Join a large chain wheel to the end of a slow crankshaft. Distances run outwards from the outer face of the shaft's last bearing, which is flush with its housing.

- The shaft is 30 mm in diameter and ends at 33 mm. Two 8 × 7 mm keys, 28 mm long, lie opposite each other and finish at its end, each standing 3 mm proud. The end has an M8 thread, and a 38 mm washer will pull the part inwards.
- The bearing's inner ring is 40 mm across. Only this ring may be touched; the outer ring and the housing stand still.
- The wheel is 10 mm thick, with its middle at 29 mm. It has a 50 mm bore and six M8 threads on a 74 mm circle.
- The chain transmits 228 N m and pulls with 1.6 kN. At the drive's peak it is 342 N m and 2.35 kN.
- The wheel must run true, and come off without disturbing the bearing.

The torque sets the material. The peak of 342 N m at a radius of 15 mm is 22.8 kN. Shared by two keys, each bearing on 28 × 3 mm, it makes 136 MPa. One key would see 271 MPa, close to the 300 MPa or so at which C45 yields. C45 carries 136 MPa comfortably, so the hub has two broached keyways, each 8 mm wide.

The part is round, so it is turned, with bore and wheel spigot in one chucking to keep the wheel true. From the bearing outwards:

- a nose 40 mm across and 4 mm long, which touches only the inner ring;
- a body of 55 mm, 10 mm long, which leaves room for the screw heads behind the flange;
- a flange of 94 × 10 mm with six 9 mm holes;
- a spigot of 49.96 mm, 10 mm long, which centres the wheel.

The hub is 34 mm long, 1 mm more than the shaft, so the end washer clamps the hub and not the shaft's end. The surface is blackened.

CAD program (build123d, mm):

```python
"""Wheel hub."""

from build123d import *

X, Y, Z = Vector(1, 0, 0), Vector(0, 1, 0), Vector(0, 0, 1)
CLEAR = {3: 3.4, 4: 4.5, 5: 5.5, 6: 6.6, 8: 9, 10: 11}  # ISO 273 medium
LEAD_IN = 0.5
SLIP = 0.02
WHEEL_T = 10
WHEEL_BORE = 50
WHEEL_HOLES = 6
HUB_NOSE, HUB_BODY, HUB_FLANGE, HUB_PCD = (40, 4), (55, 10), (94, 10), 74  # diameter, length
SHAFT_D = 30
HUB_L = HUB_NOSE[1] + HUB_BODY[1] + HUB_FLANGE[1] + WHEEL_T
HUB_KEY = (8, 7, 28)
KEY_DEPTH = {8: (4, 3.3), 6: (3.5, 2.8)}  # in the shaft, in the hub
HUB_KEY_TURNS = (0, 180)  # two keys share the wheel's torque


def seat(at, axis=Z, across=None):
    """A place whose z points along axis and whose x points along across."""
    return Location(Plane(Vector(at), x_dir=across or (Y if abs(axis.X) > 0.5 else X), z_dir=axis))


def bored(d, depth):
    """A flat-bottomed seat from z = 0 down, with its lead-in."""
    with BuildPart(mode=Mode.PRIVATE) as hole:
        with BuildSketch(Plane.XZ):
            Polygon((0, 0), (0, -depth), (d / 2, -depth), (d / 2, -LEAD_IN), (d / 2 + LEAD_IN, 0), align=None)
        revolve(axis=Axis.Z)
    return hole.part


def cut(tool, places):
    """Takes the tool out of the part that is being built, at each place."""
    add([place * tool for place in places], mode=Mode.SUBTRACT)


def outline(*points):
    """A face through these corners."""
    face = Face(Wire.make_polygon(points))
    return face if face.normal_at().Z > 0 else Face(Wire.make_polygon(points[::-1]))


def patch(x0, x1, y0, y1):
    return outline((x0, y0), (x1, y0), (x1, y1), (x0, y1))


def turned(*section):
    """A body of revolution about z through (radius, z)."""
    with BuildPart(mode=Mode.PRIVATE) as body:
        with BuildSketch(Plane.XZ):
            add(outline(*section))
        revolve(axis=Axis.Z)
    return body.part


def keyed_bore(d, key, turns=(0,)):
    """H7 bore with DIN 6885 keyways, at these angles from +x."""
    with BuildSketch(mode=Mode.PRIVATE) as bore:
        Circle(d / 2)
        add([Rot(0, 0, turn) * patch(0, d / 2 + KEY_DEPTH[key[0]][1], -key[0] / 2, key[0] / 2) for turn in turns])
    return bore.sketch


def stepped(*steps, start=0):
    """(radius, z) along steps of (diameter, length), with the outer corners chamfered."""
    points, z = [], start
    for k, (d, length) in enumerate(steps):
        before, after = (steps[k - 1][0] if k else 0), (steps[k + 1][0] if k + 1 < len(steps) else 0)
        r, end = d / 2, z + length
        points += [(r - LEAD_IN, z), (r, z + LEAD_IN)] if d - before > 1 else [(r, z + 1)] if 0 < before - d < 1 else [(r, z)]
        points += [(r, end - LEAD_IN), (r - LEAD_IN, end)] if d - after > 1 else [(r, end - 1)] if 0 < after - d < 1 else [(r, end)]
        z = end
    return points


def shaft(points):
    return turned((0, points[0][1]), *points, (0, points[-1][1]))


HUB_OUTLINE = stepped(HUB_NOSE, HUB_BODY, HUB_FLANGE, (WHEEL_BORE - 2 * SLIP, WHEEL_T))

bore = keyed_bore(SHAFT_D, HUB_KEY, HUB_KEY_TURNS)
with BuildPart() as hub:
    add(shaft(HUB_OUTLINE))
    extrude(bore, amount=HUB_L, mode=Mode.SUBTRACT)
    cut(bored(SHAFT_D, 1), [seat((0, 0, 0), -Z), seat(Z * HUB_L)])
    with PolarLocations(HUB_PCD / 2, WHEEL_HOLES):
        Hole(CLEAR[8] / 2)

result = hub.part
```
